A sensor in each fork tip needs its lead protected along the inside of the fork, past a swinging roller arm. Volume: 600 a year.

Take x from the heel wall, y outward from the fork's centreline and z from the floor with the forks down. The lead, a 4.4 mm bundle, comes through the heel wall at y = 75, z = 41; its plug is fitted afterwards. The fork's outer wall has its inner face at y = 80 and its lower edge at z = 35, which drops to z = 25 between x = 680 and 710 and stays there. A bar on that wall fills z = 50 to 80 between x = 525 and 785. The arm's screw heads sweep out to y = 67.4 at about the lead's height. The last roller axle is at x = 962, and the wall starts to curve inward at x = 985. Expect grit from the floor.

The free space is a channel 12.6 mm wide, between the arm's screw heads and the fork's wall, and at least 15 mm high, between the wall's lower edge and the bar. A 10 mm round tube fits it. Lying against the wall with its axis at z = 41, it leaves 2.6 mm to the screw heads, 4 mm to the bar and at least 1 mm above the wall's edge, so the wall shields it.

The wall thickness of 1.5 mm leaves a 7 mm bore for the 4.4 mm bundle. It is also thick enough to weld to the fork.

The tube is S235, sawn to 975 mm and coated with the fork. That length starts at the heel wall, passes the last axle and ends 10 mm before the fork's side begins to curve, so the tube needs no bend. The saw leaves the bore's edges sharp, and the lead is pulled over them and bends over the front one. Both are therefore chamfered by 0.5 mm before the tube is welded in, which opens the mouths to 8 mm and leaves 1 mm of the wall at each end.

The model, in build123d:

```python
"""Fork conduit, drawn about its own axis. Its z runs from the heel wall toward the fork's tip, which is the brief's x."""

from build123d import *

CONDUIT_D = 10
CONDUIT_L = 975
MOUTH = 0.5  # chamfer of the bore's edges, which the lead is pulled over


def outline(*corners):
    """A face through corners (u, v), or (u, v, radius) where they are rounded."""
    with BuildSketch(mode=Mode.PRIVATE) as face:
        points = [c[:2] for c in corners]
        anticlockwise = sum(a[0] * b[1] - a[1] * b[0] for a, b in zip(points, points[1:] + points[:1])) > 0
        Polygon(*(points if anticlockwise else points[::-1]), align=None)
        for u, v, r in (c for c in corners if len(c) > 2):
            fillet(face.vertices().sort_by_distance((u, v, 0))[0], r)
    return face.sketch


def turned(*corners):
    """A piece revolved about z through corners (diameter, z), or (diameter, z, chamfer)."""
    with BuildPart(mode=Mode.PRIVATE) as piece:
        with BuildSketch(Plane.XZ) as half:
            add(outline(*[(c[0] / 2, c[1]) for c in corners]))
            for d, z, size in (c for c in corners if len(c) > 2):
                chamfer(half.vertices().sort_by_distance((d / 2, z, 0))[0], size)
        revolve(axis=Axis.Z)
    return piece.part


bore = CONDUIT_D - 3
d = CONDUIT_D
length = CONDUIT_L

result = turned((bore, 0, MOUTH), (d, 0), (d, length), (bore, length, MOUTH))
```
